- Keeps two ball bearings apart in a gearbox's pinion carrier, and passes the gear's thrust from one outer ring to the other.
- Carrier: aluminium, with a 28 mm seat, open towards the gear. At its far end a 2 mm lip with a 24 mm hole stops the far bearing's outer ring; a retaining ring in the carrier holds the near one.
- Bearings: 12 x 28 x 8 mm, sealed. The facing sides of their outer rings are 55 mm apart.
- A 12 mm shaft turns through the middle at 2,500 rpm. Nothing may touch it, or the bearings' inner rings.
- Load: about 400 N along the axis at most.
- The gearbox warms up by some 50 K, and the bearings should not gain play from that.
- It must slide in and out by hand when the bearings are changed.
- Ten a year.

Heat decides the material. A steel spacer would grow about 0.03 mm less than the aluminium carrier over 55 mm and 50 K, and the bearings would gain that much play. An aluminium spacer grows with the carrier. I use 7075-T6, which turns cleanly and keeps its faces undamaged when bearings are changed.

The outside is 27.9 mm, so it slides freely in the 28 mm seat but stays centred. The bore is 24 mm. This leaves a 1.95 mm wall that bears only on the outer rings, and 6 mm of air all round the shaft.

Strength is no issue: 400 N on the 110 mm² that the chamfers leave at each end is 3.6 MPa. The length of 55 mm and the squareness of the ends matter more, because a tilted face would tilt a bearing. So the piece is turned and bored from bar, then faced to length in a collet. Chamfers of 0.3 mm on all edges keep burrs off the bearing faces.

CAD program (FreeCAD, mm):

```python
"""Bearing spacer."""

import FreeCAD as App
import Part
from FreeCAD import Vector

EDGE = 0.3
SLIP = 0.05  # play of a slip or bonded fit

B6001 = (12, 28, 8)
TEE_FACE = 31
CARRIER_END = 102
CARRIER_WAY = 24

start = TEE_FACE + B6001[2]
end = CARRIER_END - B6001[2]
outside = (B6001[1] - 2 * SLIP) / 2
bore = CARRIER_WAY / 2

# half section as (radius, z), with the corners chamfered by EDGE
points = [
    (outside - EDGE, start),
    (outside, start + EDGE),
    (outside, end - EDGE),
    (outside - EDGE, end),
    (bore + EDGE, end),
    (bore, end - EDGE),
    (bore, start + EDGE),
    (bore + EDGE, start),
]
section = Part.Face(Part.makePolygon([Vector(r, 0, z) for r, z in points + points[:1]]))

result = section.revolve(Vector(0, 0, 0), Vector(0, 0, 1), 360)
Part.show(result)
```
